This part is the upper abutment for the suspension spring of an automatic cart's right drive wheel. Datum: the spring rod's axis at rest; x outboard, y in the direction of travel, in mm.

- Three legs end at one level and carry the part. Their M8 threads are at (114, -110), (74, -110), (114, 170) and (-91, 60).
- The spring is 54 mm across and pushes up from below with 565 N at rest and 760 N at the top of its travel. It must stay centred.
- An 8 mm rod passes through and swings ±7 mm along y. A 20 mm buffer on it strikes from below, and a nut with an 18 mm flange from above.
- A stiffening bar, 20 mm wide, lies on top along the outer edge, with M6 threads at (124, -50) and (124, 110).
- A 5 mm encoder cable comes up through the part near (30, 90), in an M12 gland.
- The travel stops must not shift by more than 0.5 mm under load.
- 60 are needed each year.

Stiffness sets the thickness. Between the inner leg and the pair behind the wheel the span is about 250 mm. Counting only 120 mm of width, 760 N bends 12.7 mm aluminium by about 0.2 mm. Half the thickness would give eight times as much and shift the stops.

The plate is laser-cut from 6061-T6 to a six-sided outline that covers the legs and leaves out the corners between them.

A pocket 55.5 mm across and 3 mm deep, milled in the underside, centres the spring. The rod passes a slot of 34 x 10 mm. The swing needs about 22 mm of its length, and at 10 mm wide it still leaves an edge on both sides for buffer and nut to strike.

Four 9 mm holes meet the legs, and two of 6.6 mm the stiffening bar. The cable gland screws straight into an M12 thread. Three more M8 threads are spare fixings.

CAD program (FreeCAD, mm):

```python
"""Right drive plate.

x runs from the cart's middle and y from the wheel's axis, so the rod's axis at rest is at (366, -30). The underside lies on z = 0.
"""

import FreeCAD as App
import Part
from FreeCAD import Vector

PLATE_13 = 12.7
CLEAR = {3: 3.4, 4: 4.5, 5: 5.5, 6: 6.6, 8: 9, 10: 11}
CELL, HALF = 40, 20
FRAME_X = 500
LONG_X = 275
AXLE_RAIL_Y = 140
LEG_X = FRAME_X - HALF
INNER_LEG_Y = 30
PLATE_OUTLINE = [(FRAME_X, -165), (FRAME_X, 165), (395, 165), (LONG_X - HALF, 58), (LONG_X - HALF, 4), (385, -165)]
LEG_SCREWS = [(LEG_X, -AXLE_RAIL_Y), (LEG_X - CELL, -AXLE_RAIL_Y), (LEG_X, AXLE_RAIL_Y), (LONG_X, INNER_LEG_Y)]
SPARE_SCREWS = [(420, -82), (420, 82), (306, 33)]
STIFFENER_X = FRAME_X - 10
STIFFENER_SCREWS = 160
GLAND_AT = (396, 60)
GLAND_THREAD = 12
ROD_X = 366
ROD_Y = -30
ROD_SLOT = (34, 10)
SPRING_D = 54
SPRING_POCKET = 3


def through(points, d, thickness):
    """Holes drilled through a plate that lies on z = 0."""
    return [Part.makeCylinder(d / 2, thickness, Vector(x, y, 0)) for x, y in points]


def upright_slot(x, y, length, width, height):
    """A slot along y, centred on (x, y), with its overall length."""
    r = width / 2
    c = length / 2 - r
    a, b = Vector(x + r, y - c, 0), Vector(x + r, y + c, 0)
    d, e = Vector(x - r, y + c, 0), Vector(x - r, y - c, 0)
    wire = Part.Wire([
        Part.LineSegment(a, b).toShape(),
        Part.Arc(b, Vector(x, y + c + r, 0), d).toShape(),
        Part.LineSegment(d, e).toShape(),
        Part.Arc(e, Vector(x, y - c - r, 0), a).toShape(),
    ])
    return Part.Face(wire).extrude(Vector(0, 0, height))


STIFFENER_HOLES = [(STIFFENER_X, -STIFFENER_SCREWS / 2), (STIFFENER_X, STIFFENER_SCREWS / 2)]
POCKET_D = SPRING_D + 1.5

outline = Part.makePolygon([Vector(x, y, 0) for x, y in PLATE_OUTLINE + PLATE_OUTLINE[:1]])
plate = Part.Face(outline).extrude(Vector(0, 0, PLATE_13))
plate = plate.makeFillet(10, [e for e in plate.Edges if e.BoundBox.ZLength > PLATE_13 / 2])

plate = plate.cut(upright_slot(ROD_X, ROD_Y, *ROD_SLOT, PLATE_13))
# seats the spring's upper end
plate = plate.cut(Part.makeCylinder(POCKET_D / 2, SPRING_POCKET, Vector(ROD_X, ROD_Y, 0)))

# The three tapped M8 are spare fixings, closed by screws.
bores = (through([GLAND_AT], GLAND_THREAD, PLATE_13) + through(LEG_SCREWS, CLEAR[8], PLATE_13)
         + through(STIFFENER_HOLES, CLEAR[6], PLATE_13) + through(SPARE_SCREWS, 8, PLATE_13))
plate = plate.cut(bores)

result = plate
Part.show(result)
```
